One square tube slides in another, and this is the sliding piece at the inner tube's hidden end: one on each of its four faces, on two tubes per machine. That makes 48 a year.

The inner tube is 90 mm square with 8 mm walls, and has a 20 mm hole in the middle of each face, 50 mm from its end. The outer tube is 120 mm square with 5 mm walls, so 110 mm square inside. Both are hot-finished sections to EN 10210, which lets their sides be 1% over or under size. With both tubes central, the gap is 10 mm on each face; about 0.5 mm of play is wanted.

The side load is estimated at up to 10 kN on one piece. Movement is slow and there is no lubrication. Once the tubes are together, nobody can reach it with a tool.

No tool gets in here, so a screw that worked loose could never be tightened. I let the outer tube keep the piece in place instead. It is a mushroom: a round head in the gap and a stem in the tube's hole.

The head is 9.5 mm thick, which leaves 0.5 mm of the 10 mm gap. At 50 mm in diameter, with a 1 mm chamfer, it offers about 1,800 mm² of flat face, so 10 kN presses with 5.5 MPa. Acetal takes that and slides dry on steel.

The 9.5 mm suits only tubes of exact size. With 1.2 mm either way on the outer tube and 0.9 mm on the inner one, the gap can be anything from about 9 to 11 mm: in the tightest pair such a head is about 0.5 mm too thick to go in, and in the widest it leaves 1.5 mm. So both tubes are measured before the pieces are made, each way across, and each head is turned to half the difference between the outer tube's inside and the inner tube's outside, less 0.5 mm. The program works this out from the two measured sizes, which are entered at its top, and gives heads of about 8.5 to 10.5 mm. The sizes that stand there now are the exact ones.

The stem is 20.09 mm in diameter, a light press fit that holds the piece while the tubes are put together. It is 8 mm long and ends flush with the wall.

Being round, it has no wrong way to go in, and it is turned from rod. The chamfer helps the outer tube slide over.

CAD program (build123d, mm):

```python
"""Rail puck."""

from collections import namedtuple
from build123d import *

PRESS = 0.09
LEAD_IN = 1
Section = namedtuple("Section", "w h wall")
INNER_RAIL = Section(90, 90, 8)
Pad = namedtuple("Pad", "length w t")
OUTER_INSIDE, INNER_OUTSIDE = 110, 90  # exact sizes; enter those measured across the two faces that the pucks are for
RAIL_PLAY = 0.5  # left between head and outer tube
RAIL_PAD = Pad(160, 50, (OUTER_INSIDE - INNER_OUTSIDE) / 2 - RAIL_PLAY)
PUCK_D = 50
PUCK_STEM_D = 20


def turned(*profile):
    """A piece of revolution about z, through corners (r, z), or (r, z, chamfer)."""
    with BuildPart() as part:
        with BuildSketch(Plane.XZ) as half:
            Polygon(*[p[:2] for p in profile], align=None)
            for r, z, size in (p for p in profile if len(p) > 2):
                chamfer(half.vertices().sort_by_distance((r, z, 0))[0], size)
        revolve(axis=Axis.Z)
    return part.part


r = (PUCK_STEM_D + PRESS) / 2

result = turned((0, RAIL_PAD.t), (PUCK_D / 2, RAIL_PAD.t, LEAD_IN), (PUCK_D / 2, 0), (r, 0), (r, -INNER_RAIL.wall, LEAD_IN), (0, -INNER_RAIL.wall))
```
